Coloured strip over the top and nose of a toy robot's track-shaped pod, two to a robot, 200,000 a year.

The pod seen from the side has round ends of 18.7 mm radius, with centres 26.3 mm before and behind its middle. From the middle of the strip it draws in by 2 degrees toward each side, and from 8.9 mm out its edges are rounded by 5 mm. Its wall is 1.5 thick and splits lengthwise along the middle of the strip; the two shells are closed after the strip is in place.

Three openings lie on that split, 5.2 long and 1.6 wide: on the top, 20 mm before and behind the middle, and on the nose, 55 degrees forward of upright.

The strip must cover the top and most of the upper nose, and give fingernails nothing to lift. The robot (220 g) may be picked up by it. No visible fasteners.

Since the shells close after the strip is in, they can hold it. Three T-shaped tabs stand in the openings, and the split closes round their 5 × 1.4 mm necks. The heads are 9 mm wide and hook 2 mm under the wall on each side. One neck alone can carry the robot: 2.2 N on 7 mm² is 0.3 MPa. The two hooks of its head bend under 1.1 N each, at most 2 mm out: 6.5 MPa in their 1.4 × 1.2 mm section, where ABS bears about 40.

The head on the nose sits 0.6 mm deeper than the others. It is flat, while the wall curves down toward its ends by that much.

The strip is 19.2 mm wide, 1.2 mm thick at the sides and 1.5 in the middle, with its outer edge blended by 0.6 mm, so a nail slides off more easily. It lies 0.1 mm off the pod in the middle. A level underside would stand nearly 0.5 off at the sides, where the pod draws in, and a thin nail could get under. So the underside draws in by 2 degrees like the pod, 0.34 mm at the sides, which leaves 0.15 there, less than a nail's thickness. It stays level only where the slide passes under one side, in gaps of at most about 5 mm, narrower than a nail. The ends have 5 mm corners.

ABS, injection moulded: the mould opens upward, and one slide forms the necks behind the tabs' heads.

The model, in CadQuery:

```python
"""Pod cover, about the pod's middle: x toward the back, y up, z across."""

import cadquery as cq

WALL = 1.5  # of the pod
POD_SPAN = 26.3
POD_R = 18.7
POD_DRAW = 0.0349  # how far the pod draws in per mm from its middle: 2 degrees
COVER_W, COVER_EDGE, COVER_CROWN, COVER_END, COVER_TAIL, COVER_R, COVER_BLEND = 19.4, 0.9, 1.5, 6, 32, 5, 0.6
COVER_TABS, TAB_L, TAB_T, COVER_GAP = [(20, 0), (-20, 0), (-POD_SPAN, 55)], 5, 1.4, 0.1  # x and the angle round the nose
SLIDE_WAYS = [(x + s * (TAB_L / 2 + 1), 2.2) for x, turn in COVER_TABS if not turn for s in (-1, 1)] + [(-38.2, 4)]  # where the mould's slide passes beside the necks: x and length


def racetrack(section, span):
    """A section (radius, height) carried round the +y side of a slot whose centres lie at +-span on x."""
    bend = cq.Workplane("XZ", origin=(span, 0, 0)).placeSketch(section).revolve(90, (0, 0, 0), (0, 1, 0))
    straight = cq.Workplane("YZ", origin=(-span, 0, 0)).placeSketch(section).extrude(2 * span)
    return straight.union(bend).union(bend.mirror("YZ", (0, 0, 0)))


def block(x, y, z):
    """A box between two values on each axis."""
    size = [abs(b - a) for a, b in (x, y, z)]
    return cq.Workplane("XY").box(*size, centered=False).translate((min(x), min(y), min(z)))


def cover_outline():
    """The cover seen from the front, with its rounded ends."""
    prism = cq.Workplane("XY").box(140, 30, COVER_W - 0.2).edges("|X").fillet(COVER_R)
    return prism.translate((0, COVER_END + 15, 0))


r, w = POD_R + COVER_GAP, COVER_W / 2
side = r - w * POD_DRAW  # the underside draws in like the pod
level = racetrack(cq.Sketch().push([(r - 0.5, -w / 2)]).rect(1, w), POD_SPAN)
section = (
    cq.Sketch()
    .segment((r + COVER_EDGE, -w), (side, -w))
    .segment((r, 0))
    .segment((side, w))
    .segment((r + COVER_EDGE, w))
    .arc((r + COVER_EDGE, w), (r + COVER_CROWN, 0), (r + COVER_EDGE, -w))
    .assemble()
)
tail = (
    cq.Workplane("XY")
    .box(100, 60, COVER_W - 0.2)
    .edges("|Y")
    .fillet(COVER_R)
    .translate((COVER_TAIL - 50, 0, 0))
)
cover = racetrack(section, POD_SPAN).intersect(cover_outline()).intersect(tail)

# the rim of the crown, without the seams where its straight part meets the bends
cover = (
    cover.faces("not %PLANE")
    .filter(lambda f: f.Area() > 20 and f.normalAt().y > 0)
    .edges()
    .filter(lambda e: abs(abs(e.Center().x) - POD_SPAN) > 0.01)
    .fillet(COVER_BLEND)
)

for x, length in SLIDE_WAYS:  # the underside stays level on the slide's way out
    cover = cover.cut(block((x - length / 2, x + length / 2), (0, r + 1), (-w - 1, 1)).intersect(level))

for x, turn in COVER_TABS:  # T-shaped tabs that the shells close on
    under = POD_R - WALL - (0.75 if turn else 0.15)
    neck = block((-TAB_L / 2, TAB_L / 2), (under - 1, r + 0.5), (-TAB_T / 2, TAB_T / 2))
    head = block((-TAB_L / 2 - 2, TAB_L / 2 + 2), (under - 1.2, under), (-TAB_T / 2, TAB_T / 2))
    tab = neck.union(head).rotate((0, 0, 0), (0, 0, 1), turn).translate((x, 0, 0))
    cover = cover.union(tab)

result = cover
```
